Please design the shell of a servo motor's power plug. Heights are from the motor's flat side, x runs along the shaft to the rear, y across.

- A gasket frame lies on the socket at 1.9, 1.2 thick, to be squeezed to 0.9. Its outline is (-9, ±11.5), (0, ±15.7), (9.6, ±12). The socket's plate under it is larger: (-9.4, ±11.9), (0, ±16.3), (13.6, ±11.6).
- Two socket posts of 6 diameter at (0, ±10.5) end at 7.2, with M2.5 threads. They stand inside the gasket frame, so their screws get sealing washers, 6 across and 0.5 thick, under the heads.
- The contact block, 6.6 x 16.2 and centred at x = 4.6, has its top at 7.2 and is glued into the shell. Its four contacts, at y = ±1.85 and ±5.55, end at 6.6 and get pushed upward in plugging.
- The cable gland has an M10 x 1 thread, 3.5 long, and a nut of 14.5. The cable leaves toward the flange, swung 27° to +y, over the motor's flat.

Nothing may stand above 18. It is washed down, at up to 100 °C, and handled roughly. 60,000 a year.

Rough handling and a threaded gland call for a tough plastic, so the hood is moulded in flame-retardant PA6 with 30 % glass.

The gland sets the height. Its axis is at 7.8, which keeps the 14.5 mm nut 0.55 off the motor, and the raised middle ends at 15. The 14 mm wide neck leaves at 27°; a slide forms its bore, and M10 x 1 is tapped 4 mm deep afterwards.

Beside the raised middle, two low ears at 8.6 take the screws, in recesses that shelter the heads. The ears' undersides, at 7.2, land on the posts when the rim is at 2.8, so the gasket stops at exactly 0.9.

Walls are mostly 1.4. Inside, ribs come down to the contact block to carry it, and also part the open tops of its four cells. Four small fingers end 0.15 above the contacts, so plugging cannot push them out.

The model, in build123d:

```python
"""Power plug hood."""

from math import cos, radians, sin
from build123d import *

GASKET_ROOM = 0.9
SOCKET_TOP = 1.9
HOOD_Z = SOCKET_TOP + GASKET_ROOM
POWER_BASE = [(-9.4, -11.9), (0, -16.3), (13.6, -11.6)]  # near half of each outline
POWER_FOOT = [(-9, -11.5), (0, -15.7), (9.6, -12)]
POWER_EAR_Z, POWER_TOP, POWER_WALL = 8.6, 15, 1.4
POWER_CROWN, POWER_CROWN_FOOT, POWER_CROWN_TOP, POWER_CROWN_R = (-8, 9.2), 11.3, 8.8, (3.5, 2)
POWER_SCREW_Y = 10.5
POWER_NOTCH_Y = 6.7
POWER_NOTCH_W = 6.4
POWER_NECK_AT, POWER_NECK_ANGLE, POWER_NECK_W, POWER_NECK_L = (-14.3, 4.9, 7.8), 27, 14, 13
POWER_GLAND = (10, 14.5, 13, 11.5, 6.6)
NECK_THREAD_L = 4
NECK_CORE_L = 5.6
BLADE_X = 4.6
BLADE_PITCH = 3.7
BLADES_Y = [BLADE_PITCH * k for k in (1.5, 0.5, -0.5, -1.5)]  # U, V, W, earth
POWER_INSERT = (4.6, 14.2)
POWER_RECEPTACLE_Z = (2.3, 6.6)


def polar(r, angle):
    return r * cos(radians(angle)), r * sin(radians(angle))


def mirrored(half):
    """An outline from its half at -y."""
    return half + [(x, -y) for x, y in reversed(half)]


def half_section(*points):
    """A profile of (radius, z) points, to be revolved about Z."""
    with BuildSketch(Plane.XZ) as profile:
        Polygon(*points, align=None)
    return profile.sketch


def rounded(points, radius, plane=Plane.XY, inset=0):
    """A polygon, given anticlockwise, with rounded corners."""
    with BuildSketch(plane) as outline:
        Polygon(*points, align=None)
        if inset:
            offset(amount=-inset, kind=Kind.INTERSECTION)
        fillet(outline.vertices(), radius)
    return outline.sketch


def discs(d, z, places=((0, 0),)):
    with BuildSketch(Plane.XY.offset(z)) as circles:
        with Locations(*places):
            Circle(d / 2)
    return circles.sketch


POWER_NECK = Plane(POWER_NECK_AT, x_dir=(*polar(1, 270 - POWER_NECK_ANGLE), 0), z_dir=(*polar(1, 180 - POWER_NECK_ANGLE), 0))
POWER_SCREWS = [(0, -POWER_SCREW_Y), (0, POWER_SCREW_Y)]
POWER_CEILING = POWER_EAR_Z - POWER_WALL


def power_crown(inset, z):
    """A section of the hood's raised middle."""
    rise = (z - POWER_EAR_Z) / (POWER_TOP - POWER_EAR_Z)
    length, half = POWER_CROWN[1] - POWER_CROWN[0] - 0.3 * (1 + rise), POWER_CROWN_FOOT + (POWER_CROWN_TOP - POWER_CROWN_FOOT) * rise
    with BuildSketch(Plane.XY.offset(z)) as section:
        with Locations((sum(POWER_CROWN) / 2, 0)):
            Rectangle(length - 2 * inset, 2 * (half - inset))
        for end, radius in zip((0, -1), POWER_CROWN_R):
            fillet(section.vertices().group_by(Axis.X)[end], radius - inset)
    return section.sketch


def power_notches(grow):
    """The recesses for the screw heads; they widen upward."""
    with BuildPart() as notches:
        with BuildSketch(Plane.XY.offset(POWER_TOP + 1)):
            with Locations((0, POWER_NOTCH_Y + 6), (0, -POWER_NOTCH_Y - 6)):
                RectangleRounded(POWER_NOTCH_W + 0.4 + 2 * grow, 12.4 + 2 * grow, 1.8 + grow)
        extrude(amount=POWER_EAR_Z - grow - POWER_TOP - 1, taper=1.5)
    return notches.part


def power_hood_room():
    with BuildPart() as room:
        extrude(rounded(mirrored(POWER_FOOT), 0.9, Plane.XY.offset(HOOD_Z), POWER_WALL), POWER_CEILING - HOOD_Z, taper=1)
        loft([power_crown(POWER_WALL, z) for z in (POWER_CEILING - 0.5, POWER_TOP - POWER_WALL)], ruled=True)
        add(power_notches(POWER_WALL - 0.2).moved(Pos(Z=-0.2)), mode=Mode.SUBTRACT)
        with BuildSketch(Plane.XY.offset(POWER_TOP)):  # barriers between the contacts, which also carry the insert
            with Locations((BLADE_X + 1, 0)), GridLocations(1, BLADE_PITCH, 1, 3):
                Rectangle(6, 1.1)
            with Locations((BLADE_X + 0.2, 0)):
                Rectangle(1.1, POWER_INSERT[1] + 0.4)
        extrude(amount=POWER_CEILING - POWER_TOP, taper=0.6, mode=Mode.SUBTRACT)
        with BuildSketch(Plane.XY.offset(POWER_CEILING)):  # fingers that back the contacts as they are plugged
            with Locations(*[(BLADE_X + 0.2, y) for y in BLADES_Y]):
                Rectangle(0.9, 0.9)
        extrude(amount=POWER_RECEPTACLE_Z[1] + 0.15 - POWER_CEILING, mode=Mode.SUBTRACT)
    return room.part


def power_neck_bore(thread):
    with BuildPart() as bore:
        core = (POWER_GLAND[0] - 1) / 2
        if thread:
            extrude(discs(POWER_GLAND[0], 0), -NECK_THREAD_L)
        revolve(half_section((0, 0), (core, 0), (core - 0.06, -NECK_CORE_L), (3.6, -NECK_CORE_L - 0.55), (3.5, -POWER_NECK_L + 2), (0, -POWER_NECK_L + 2)), Axis.Z)
    return bore.part.moved(POWER_NECK.location)


thread = True

half, axis = POWER_NECK_W / 2, POWER_NECK_AT[2]
with BuildPart() as hood:
    side = [(half - 0.9, 0.4 - axis), (half, 1.4 - axis), (half + 0.03, HOOD_Z - axis), (half - 0.15, POWER_TOP - 3 - axis), (half - 1.5, POWER_TOP - axis)]
    with BuildSketch(POWER_NECK) as section:
        Polygon(*side, *[(-x, y) for x, y in reversed(side)], align=None)
        fillet(section.vertices().group_by(Axis.Y)[-1], 1)
    extrude(amount=POWER_NECK_L, dir=-POWER_NECK.z_dir)
    extrude(rounded(mirrored(POWER_BASE), 2.2, Plane.XY.offset(HOOD_Z), -0.25), -HOOD_Z, mode=Mode.SUBTRACT)
    with BuildPart() as crown:
        loft([power_crown(0, z) for z in (POWER_EAR_Z - 0.5, POWER_TOP)], ruled=True)
        fillet(crown.faces().sort_by(Axis.Z)[-1].edges(), 0.8)
    with BuildPart() as ears:
        extrude(rounded(mirrored(POWER_FOOT), 2, Plane.XY.offset(HOOD_Z)), POWER_EAR_Z - HOOD_Z, taper=1.5)
        fillet(ears.faces().sort_by(Axis.Z)[-1].edges(), 0.4)
    add(power_notches(0), mode=Mode.SUBTRACT)
    add(power_hood_room(), mode=Mode.SUBTRACT)
    add(power_neck_bore(thread), mode=Mode.SUBTRACT)
    extrude(discs(2.8, POWER_EAR_Z, POWER_SCREWS), -POWER_WALL, mode=Mode.SUBTRACT)

result = hood.part
```
